A geared motor turns a cam that raises a small lift. Design the bracket that hangs the motor and the lift's home sensor from the housing.

Datum: x = 0 on the motor's axis, y = 0 in the middle of the cam's width, z = 0 at the lower faces of two screw bosses at (±25, 25). Tapping screws of 2.9 mm enter them from below.

The motor's axis is at z = -57 and its mounting face at y = 13.5, with the 32 mm body behind. It has a 12 mm centring boss, 2 mm long, and M3 threads at x = ±12. The sensor is an M8 x 1 barrel, 30 mm long, along y at x = 14, z = -33. Its tip must be set at y = 8, 1 mm from the lift's yoke.

The cam takes 19 N downward at y = 0, and the motor can give 400 N mm. Ribs limit the width to x = ±34, and the floor is at z = -84.5. The space is dry, apart from an occasional drip of buffer down the lift's rods. 400 a year.

The motor needs an upright face and the bosses a level one, so the bracket is an L with one bend, cut and folded from 1.5 mm galvanised sheet.

The cam's load acts 25 mm in front of the screws. Across the foot, less its two 3.4 mm holes, that is 19 x 25 / (57.2 x 1.5² / 6) = 22 MPa, so 1.5 mm is ample. I make it 64 mm wide, which leaves 2 mm to the ribs and spreads the load. The upright ends at z = -75, 9.5 mm above the floor.

All the drive's holes are in the upright and are cut in one setting, so the sensor's place relative to the shaft doesn't depend on the bend. A 12.2 mm hole centres the motor by its boss, and two 3.4 mm holes take its screws. The sensor passes through a plain 8.2 mm hole between two nuts, so its 1 mm gap can be set at assembly.

The part in build123d (millimetres):

```python
"""Drive bracket. The brief's datum lies at (0, 88, -14) here, with the axes the same way."""

from math import radians, tan
from build123d import *

DRAFT = 1
T = 1.5
PLATE, PELTIER = (110, 126, 10), (40, 40, 4)
SINK_TOP = -PLATE[2] - PELTIER[2]
YOKE_Z = -52
YOKE_T = 3
CAM_R = 16
THROW = 5
SHAFT_Z, BRACKET_Y = YOKE_Z - YOKE_T - CAM_R, 100
BRACKET_SCREWS = [(-25, 113), (25, 113)]
MOTOR_HOLES = [(-12, 0), (12, 0)]
HOME_SENSOR = (14, YOKE_Z + THROW)
SENSOR_D = 8
CUT = Mode.SUBTRACT
XY, SIDE, FACE = Plane.XY, Plane.YZ, Plane.XZ  # heights along +z, +x and -y


def lean(height, angle=DRAFT):
    return abs(height) * tan(radians(angle))


def posts(spots, d, z0, z1, taper=0, mode=Mode.ADD, plane=XY):
    """Round posts that narrow by taper on their way from z0 to z1."""
    with Locations(*seats(plane, spots, z0, z1 < z0)):
        low = (Align.CENTER, Align.CENTER, Align.MIN)
        if taper:
            Cone(d / 2, d / 2 - lean(z1 - z0, taper), abs(z1 - z0), align=low, mode=mode)
        else:
            Cylinder(d / 2, abs(z1 - z0), align=low, mode=mode)


def holes(spots, d, z0, z1, plane=XY, taper=0):
    posts(spots, d, z0, z1, taper, CUT, plane)


def bent(plane, line, z0, z1, r=T, t=T):
    """Sheet bent along a middle line, with inside radius r."""
    ways = [(Vector(b) - Vector(a)).normalized() for a, b in zip(line, line[1:])]
    turns = list(zip(map(Vector, line), ways[:1] + ways, ways + ways[-1:]))
    corners = [(at + Vector(0, 0, side * t / 2).cross(a + b) / (1 + a.dot(b)), side * a.cross(b).Z) for side in (-1, 1) for at, a, b in turns[::-side]]
    with BuildSketch(plane.offset(z0)) as s:
        Polygon(*(corner for corner, _ in corners), align=None)
        for corner, inside in corners:
            if inside:
                fillet(s.vertices().sort_by_distance(corner)[0], r if inside > 0 else r + t)
    extrude(s.sketch, z1 - z0, dir=plane.z_dir)


def seats(plane, spots, z=0, flipped=False):
    return [plane.location * Pos(x, y, z) * Rot(180 * flipped, 0, 0) for x, y in spots]


y = BRACKET_Y + T / 2
with BuildPart() as p:
    bent(SIDE, [(y, SHAFT_Z - 18), (y, SINK_TOP - T / 2), (y + 20, SINK_TOP - T / 2)], -32, 32)
    holes(BRACKET_SCREWS, 3.4, SINK_TOP - T, SINK_TOP)
    for spots, d in (([(0, SHAFT_Z)], 12.2), ([(x, SHAFT_Z) for x, _ in MOTOR_HOLES], 3.4), ([HOME_SENSOR], SENSOR_D + 0.2)):
        holes(spots, d, -y - T, -y + T, FACE)

result = p.part
```
